The crown of a small rocking piston has to hold a soft sealing washer on its disc and shape the washer's rim into an upright lip. Taking the disc's top face as datum, the disc is 38 mm wide with a socket of 16.1 mm, 2 mm deep and tapped M4 for an ISO 10642 countersunk screw; the washer is PTFE, 0.8 mm thick with a 16.5 mm hole, and its lip runs in a 40 mm bore. At the top of the stroke a valve plate stands 4.7 mm above the datum, with a central screw head, 5.7 mm wide, hanging 2.2 mm below it; the screw holds the intake reed's keeper, 7 x 9.4 mm, which stands 0.5 mm below the plate. Air left in between spoils the vacuum. Air pushes on the piston with up to 250 N, 1,400 times a minute, and 40,000 pieces are needed a year.

PTFE creeps under a steady load, so the screw must not rely on it. The hub, 16 mm wide, goes through the washer and seats on the socket's floor, metal on metal. The flange stops 0.1 mm short of the washer, and a bead on a 24 mm circle, 0.3 mm high, bites 0.2 mm into it and grips.

The flange is about 38 mm wide, which leaves room for the 0.8 mm lip in the bore. Its lower edge has a 1.5 mm radius, round which the washer bends without being cut.

The crown comes 4 mm above the disc, 0.7 mm under the valve plate. A pocket of 12.5 mm, 2.2 mm deep, takes the hanging screw head with 0.7 mm to spare and clears the keeper, 11 mm across its rounded corners, and the countersink starts at its floor. Everything lies along one axis with draft, so the piece is die-cast in A380 to size and only tumbled.

The part in OpenSCAD (millimetres):

```openscad
// Retainer. z = 0 is the piston's crown; the countersink takes an ISO 10642 M4 head.

$fn = 96;

M4_CLEAR = 4.5;
CUP_BEND = 1.5;
RETAINER_D = 38;
RETAINER_T = 3.2;
RETAINER_HUB_D = 16;
RETAINER_H = 6;
CUP_PLAY = 0.1;
BEAD_D = 24;
BEAD_W = 1;
BEAD_H = 0.3;  // the retainer's bead bites 0.2 into the cup
POCKET_D = 12.5;
POCKET_H = 2.2;  // clears the intake reed's keeper and screw

r = RETAINER_D / 2;
hub = RETAINER_HUB_D / 2;
sink = 4.5;
under = CUP_PLAY - RETAINER_T;
bead = [
    for (p = [[0.5, 0], [0.25, BEAD_H], [-0.25, BEAD_H], [-0.5, 0]])
        [BEAD_D / 2 + p[0] * BEAD_W, under - p[1], 0]
];

// [x, z, corner radius]
outline = [
    [r + 0.05, 0, 0],
    [r - 0.03, under, CUP_BEND],
    each bead,
    [hub, under, 0.5],
    [hub - 0.1, -RETAINER_H, 0.5],
    [M4_CLEAR / 2 - 0.05, -RETAINER_H, 0],
    [M4_CLEAR / 2, -POCKET_H - sink + M4_CLEAR / 2, 0],
    [sink, -POCKET_H, 0],
    [POCKET_D / 2 - 0.25, -POCKET_H, 0.8],
    [POCKET_D / 2, 0, 0],
];

function xy(p) = [p[0], p[1]];
function unit(v) = v / norm(v);

// the arc that rounds corner p between its neighbours a and b
function corner(a, p, b, radius) =
    let (
        u = unit(a - p),
        v = unit(b - p),
        half = acos(u * v) / 2,
        centre = p + unit(u + v) * radius / sin(half),
        start = p + u * radius / tan(half) - centre,
        from = atan2(start[1], start[0]),
        sweep = sign(cross(v, u)) * (180 - 2 * half),
        steps = $fn / 4
    )
    [for (i = [0 : steps])
        let (angle = from + sweep * i / steps)
        centre + radius * [cos(angle), sin(angle)]];

module rounded_polygon(points) {
    n = len(points);
    polygon([
        for (i = [0 : n - 1])
            let (p = points[i])
            each p[2] > 0
                ? corner(xy(points[(i + n - 1) % n]), xy(p), xy(points[(i + 1) % n]), p[2])
                : [xy(p)]
    ]);
}

rotate_extrude()
    rounded_polygon(outline);
```
